Each end of a linear axis with an air-borne carriage is closed by a plate. Datum: centre line x = 0, base underside z = 0.

- It covers the base's T-shaped end face: a foot 150 mm wide up to z = 31, then wings 240 mm wide up to z = 60. The face is solid below z = 20; from there to z = 48 it is solid only outside |x| = 55, and above that only outside |x| = 76.
- The carriage runs past with 0.01 mm of air to the wing faces and must never touch the plate.
- A shock absorber, M14 x 1, sits at x = 0, z = 54. It needs 10 mm of thread and pushes outward with 2.8 kN.
- A 1.9 mm sheet cover, 110 mm wide with edges bent down 45°, rests here with its top at z = 66. It must not slide out endwise.
- The outer face takes a handle on two M6 screws, 28 mm apart at z = 17.
- The plate must return to its place after removal. 160 a year.

The shock load decides the plate. It acts at z = 54, while near the middle screws find solid metal only below z = 20. Three M6 at z = 13 each take 2,800 x 54 / 13 / 3 = 3.9 kN as the plate tips about its lower edge. I mill it from 6061-T6 flat bar, 16 mm thick, and anodise it.

The absorber's thread is 11.5 mm deep, and its bore stops 2.5 mm short of the outer face. Two 6 mm dowels at x = ±65 use the solid columns beside the opening and bring the plate back to its place. Their bores are 6.02 mm, so it comes off freely.

The wings lie 0.5 mm inside the base's faces, out of the carriage's way. The top has a step: the inner 10 mm is a seat at z = 64.1 with two M4 threads for the cover, and the outer 6 mm rises to z = 66 as a lip that holds the cover endwise. The two M6 handle threads go right through.

The part in CadQuery (millimetres):

```python
"""End plate."""

import cadquery as cq

SHEET = 1.9
BASE_W = 240
FOOT_W = 150
WING_Z, WAY_Z, WAY_EDGE = 31, 60, 0.8
END_T, LIP_T, END_R = 16, 6, 3.5
END_SHY = 0.5  # the wings lie inside the ways, so that the bearing zones may run over them
END_SCREWS = [(x, 13) for x in (-28, 0, 28)]  # x and z, in the base's solid metal below the opening
DOWEL_X = 65
DOWEL_Z = 30
DOWEL_D = 6
DOWEL_FIT = 0.02
COVER_Z = 66
COVER_W = 110
COVER_SEAT = (COVER_Z - SHEET, COVER_W / 2 - 1.5)  # height and half width
COVER_SCREW_X, COVER_SCREW_Y = 41.5, 5
BUMPER_D = 14
BUMPER_Z = 54
BUMPER_IN = 10
LOCK_Z = 17
LOCK_PITCH = 28
PITCH = {4: 0.7, BUMPER_D: 1}
CLEAR = {6: 6.6}
SIDES = (-1, 1)


def both_sides(half):
    """An outline from its right half."""
    return [*half, *[(-x, z) for x, z in reversed(half)]]


def end_slab(y, thickness, top, half):
    """A slab of the end plate, with a hump of that height and half width and flanks at 45 degrees."""
    wing, under, over = BASE_W / 2 - END_SHY, WING_Z + END_SHY, WAY_Z - END_SHY
    outline = both_sides([(FOOT_W / 2, 0), (FOOT_W / 2, under), (wing, under), (wing, over), (half + top - over, over), (half, top)])
    return (
        cq.Workplane("XZ", origin=(0, y, 0))
        .polyline(outline).close()
        .extrude(thickness)
        .edges("|Y")
        .filter(lambda e: 1 < e.Center().z < top - 1 and abs(e.Center().x) < wing - 1)
        .fillet(END_R)
    )


lip = end_slab(END_T, LIP_T, COVER_Z, COVER_W / 2).faces(">Y").edges().chamfer(WAY_EDGE)
seat = end_slab(END_T - LIP_T, END_T - LIP_T, *COVER_SEAT)
plate = lip.union(seat)

# end screws and handle threads
plate = (
    plate.copyWorkplane(cq.Workplane("ZX", origin=(0, END_T, 0)))
    .pushPoints([(z, x) for x, z in END_SCREWS])
    .cboreHole(CLEAR[6], 11, 7)
    .pushPoints([(LOCK_Z, s * LOCK_PITCH / 2) for s in SIDES])
    .hole(6)
)

# cover screws
cover_screws = [(s * COVER_SCREW_X, COVER_SCREW_Y) for s in SIDES]
plate = (
    plate.copyWorkplane(cq.Workplane("XY", origin=(0, 0, COVER_Z - SHEET)))
    .pushPoints(cover_screws)
    .hole(4 - PITCH[4], 10 + 3 * PITCH[4])
    .pushPoints(cover_screws)
    .hole(4, 10)
)

# bumper and dowels
plate = (
    plate.copyWorkplane(cq.Workplane("XZ"))
    .pushPoints([(0, BUMPER_Z)])
    .hole(BUMPER_D - PITCH[BUMPER_D], BUMPER_IN + 3.5)
    .pushPoints([(0, BUMPER_Z)])
    .hole(BUMPER_D, BUMPER_IN + 1.5)
    .pushPoints([(s * DOWEL_X, DOWEL_Z) for s in SIDES])
    .hole(DOWEL_D + DOWEL_FIT, 10)
)

result = plate
```
